This pipe carries hot R134a vapour from a four-way fitting to the top tube of a condenser. Datum: x from the cabinet's mid-plane, y back from the front, z up from the bench.

Ends:
- The fitting's socket faces backwards at (-126, 184, 225). It is 6.45 in bore and 7 deep.
- The condenser tube's mouth faces left at (-106, 331, 251.25). Its bore is 6.6, and the pipe enters by 7.

On the way:
- The cabinet's side has its inner face at x = -138.8.
- A cooler liquid pipe, 6.35 thick, passes below at x = -126, y = 235, z = 210, and must not be touched.
- The fan's shroud ends at y = 322, its side at x = -99.4.

Conditions: 25 bar, about 80 °C, both joints brazed. A loop upstream takes up the compressor's movement. 1,500 a year.

Both sockets suit standard 6.35 mm copper tube, which brazes well. With a 0.75 wall, 25 bar gives 2.5 × 4.85 / 1.5 = 8 MPa, little even for annealed copper. A CNC bender makes the pipe in one piece, so there are no joints but the two at its ends.

From the fitting the pipe runs straight back at z = 225, with 8.6 free above the liquid pipe. Between y = 275 and 300 it climbs to the condenser's height with two bends of about 46°, and a last bend of 90° turns it into the tube's mouth. Three bends are enough.

All have a centre-line radius of 12.7, two diameters. The last straight is 14.3 long, so the 7 mm that enter the joint are round. The pipe stays at x = -126 until that turn, 9.6 from the cabinet's side, and passes 5.8 behind the shroud.

CAD program (FreeCAD, mm):

```python
"""Condenser line."""

import FreeCAD as App
import Part
from FreeCAD import Vector
from math import cos, degrees, radians, tan

Y = Vector(0, 1, 0)
LINE = 6.35
WALL = 0.75
FIN_X = -97
FIN_Y = 342
FIN_Z = 156
TUBE_PITCH, PASSES, SPIGOT = 25.4, 16, 7
TUBES = [(FIN_Y - (-1) ** k * TUBE_PITCH * cos(radians(30)) / 2, FIN_Z + ((PASSES - 1) / 2 - k) * TUBE_PITCH / 2) for k in range(PASSES)]
MOUTH_X, LINE_X, LINE_R = FIN_X - 9, -126, TUBE_PITCH / 2
TEE_AT, TEE_ARM, TEE_RISE_Y = Vector(LINE_X, 172, 225), 12, (275, 300)
CONDENSER_RUN = [TEE_AT + Y * (TEE_ARM - SPIGOT), (LINE_X, TEE_RISE_Y[0], TEE_AT.z), (LINE_X, TEE_RISE_Y[1], TUBES[0][1]), (LINE_X, *TUBES[0]), (MOUTH_X + SPIGOT, *TUBES[0])]
run = CONDENSER_RUN
d = LINE
wall = WALL
radius = LINE_R


def ring(centre, normal):
    outer = Part.Face(Part.Wire(Part.makeCircle(d / 2, centre, normal)))
    inner = Part.Face(Part.Wire(Part.makeCircle(d / 2 - wall, centre, normal)))
    return outer.cut(inner).Faces[0]


run = [Vector(p) for p in run]
pieces = []
end = run[0]
for before, corner, after in zip(run, run[1:], run[2:]):
    into, out = (corner - before).normalize(), (after - corner).normalize()
    angle = into.getAngle(out)
    setback = radius * tan(angle / 2)
    start = corner - into * setback
    if (start - end).Length > 0.01:
        pieces.append(ring(end, into).extrude(start - end))
    axis = into.cross(out).normalize()
    centre = start + axis.cross(into) * radius
    pieces.append(ring(start, into).revolve(centre, axis, degrees(angle)))
    end = corner + out * setback
pieces.append(ring(end, run[-1] - end).extrude(run[-1] - end))

result = pieces[0].multiFuse(pieces[1:]).removeSplitter()
Part.show(result)
```
